- Holds a robot forearm's roll reducer in the front wall of the elbow housing, and seals the rotating joint.
- Datum: back of the reducer's fixed ring, z = 0, forearm toward +z.
- Housing: front face at z = 15, bore Ø96 through a 13 wall, six M4 threads on Ø107.
- Reducer, fixed: ring Ø60; pilot Ø45, 3 high, to the rear; eight M3 threads on Ø54; Ø3 dowel at radius 27.
- Reducer, turning: flange Ø80 from z = 18 to 34. Eight M3 screw heads stand on its back, down to z = 15 and within Ø79.5. The forearm's Ø118 end turns from z = 34 on.
- Lip seal 80 × 95 × 8 on that flange.
- A pulley of Ø43.4, already on the reducer, must pass through from the front.
- Two M4 pillars for the belt motor's plate, behind, at (±32, 20.5).
- Joint's zero: an 8 mm gauge pin lies in a notch of the collar and one of the forearm's end, both centred at radius 61.5 toward +y.
- Loads: 60 N·m bending, 44 N·m of torque.
- 200 a year.

Every fit shares one axis, so the collar is turned from 6061-T6 bar, from both sides, then drilled and tapped; the dowel's slot and the rim's notch are milled.

A spigot of Ø95.97 enters the housing, and a Ø120 flange, 18 mm thick, lies on its face. The reducer stands on a 7 mm floor whose Ø45 bore takes the pilot and also lets the 43.4 mm pulley through. The dowel sits in a radial slot, so it only sets the angle and the pilot centres.

Above the floor the bore steps from Ø62 to Ø84 to clear the ring and the turning flange with its screw heads, and then to Ø95 for the seal. The front face ends at z = 33, 1 mm short of the forearm. The six M4 heads therefore have to be sunk, in counterbores 5 mm deep.

Between the Ø62 bore and the spigot the ring is 17 mm wide. The pillars' threads fit there, 10 mm deep and blind. A notch in the rim takes an 8 mm gauge pin for the joint's zero.

The model, in CadQuery:

```python
"""Roll collar."""

import math
import cadquery as cq

PITCH = {3: 0.5, 4: 0.7, 5: 0.8, 6: 1, 8: 1.25, 10: 1.5}  # ISO 261 coarse threads
CLEARANCE = {3: 3.4, 4: 4.5, 5: 5.5, 6: 6.6, 8: 9, 10: 11}  # ISO 273 medium holes


def polar(r, angle):
    return r * math.cos(math.radians(angle)), r * math.sin(math.radians(angle))


def ring(d, count, start=0):
    return [polar(d / 2, start + 360 * k / count) for k in range(count)]


def both(points):
    """Each point, and its mirror image across the second axis."""
    return [(side * u, v) for u, v in points for side in (1, -1)]


def up(z):
    return cq.Workplane(cq.Plane((0, 0, z), (1, 0, 0), (0, 0, 1)))


def down(z):
    return cq.Workplane(cq.Plane((0, 0, z), (1, 0, 0), (0, 0, -1)))


FIT, LEAD = 0.03, 0.5  # taken off each spigot; lead-in chamfer
DOWEL_TRAVEL = {3: 1, 4: 2, 6: 2}  # A dowel that only clocks a piece lies in a radial slot, H7 wide and, by its size, so much longer, and leaves the centring to the pilot or the first dowel
GAUGE = 8  # Axes 1 to 5 are at zero when a gauge pin of this size lies in the notches on both sides of the joint

ROLL_PILOT = 45
ROLL_RING_CIRCLE = 54
ROLL_RING_HOLES = ring(ROLL_RING_CIRCLE, 8, 22.5)
ROLL_RING_DOWEL_AT = [(0, -ROLL_RING_CIRCLE / 2)]
ROLL_CENTRES = 44.55
HEAD_FRONT = -113
COLLAR_R, COLLAR_LONG = 60, 18
COLLAR_SPIGOT, COLLAR_FLOOR, COLLAR_FLOOR_T, ROLL_SEAL = 96, -98, 7, (80, 95, 8)
COLLAR_SHOULDER = COLLAR_FLOOR - HEAD_FRONT
COLLAR_TOP = COLLAR_SHOULDER + COLLAR_LONG
ROLL_SEAL_AT = COLLAR_TOP - ROLL_SEAL[2] - 1
SPIGOT_R, SEAL_R, PILOT_R = (COLLAR_SPIGOT - FIT) / 2, ROLL_SEAL[1] / 2, ROLL_PILOT / 2
COLLAR = [
    (PILOT_R, -COLLAR_FLOOR_T),
    (SPIGOT_R - 1, -COLLAR_FLOOR_T), (SPIGOT_R, 1 - COLLAR_FLOOR_T),
    (SPIGOT_R, COLLAR_SHOULDER),
    (COLLAR_R - LEAD, COLLAR_SHOULDER), (COLLAR_R, COLLAR_SHOULDER + LEAD),
    (COLLAR_R, COLLAR_TOP - LEAD), (COLLAR_R - LEAD, COLLAR_TOP),
    (SEAL_R + LEAD, COLLAR_TOP), (SEAL_R, COLLAR_TOP - LEAD),
    (SEAL_R, ROLL_SEAL_AT), (42, ROLL_SEAL_AT), (42, 12), (31, 12), (31, 0),
    (PILOT_R + LEAD, 0), (PILOT_R, -LEAD),
]
COLLAR_TAPS = ring(107, 6)
ROLL_ZERO = COLLAR_R + 1.5
SLOTS_ACROSS = 32
SLOTS_ALONG = (8, 24)
PILLAR_TAPS = both([(SLOTS_ACROSS, SLOTS_ALONG[1] - ROLL_CENTRES)])

result = (
    cq.Workplane("XZ")
    .polyline(COLLAR).close()
    .revolve(360, (0, 0, 0), (0, 1, 0))
    # collar screws, with pockets for their heads
    .copyWorkplane(up(COLLAR_TOP))
    .pushPoints(COLLAR_TAPS)
    .cboreHole(CLEARANCE[4], 7.5, 5, COLLAR_LONG)
    # roll ring screws and dowel slot
    .copyWorkplane(up(0))
    .pushPoints(ROLL_RING_HOLES)
    .hole(CLEARANCE[3], COLLAR_FLOOR_T)
    .copyWorkplane(up(0))
    .pushPoints(ROLL_RING_DOWEL_AT)
    .slot2D(DOWEL_TRAVEL[3] + 3, 3, 90)
    .cutBlind(-3.5)
    # zero notch
    .copyWorkplane(up(COLLAR_TOP))
    .pushPoints([polar(ROLL_ZERO, 90)])
    .hole(GAUGE, GAUGE)
    # pillar taps: 10 of thread, and 3 pitches of drilled hole under it
    .copyWorkplane(down(-COLLAR_FLOOR_T))
    .pushPoints(PILLAR_TAPS)
    .cboreHole(4 - PITCH[4], 4, 10, 10 + 3 * PITCH[4])
)
```
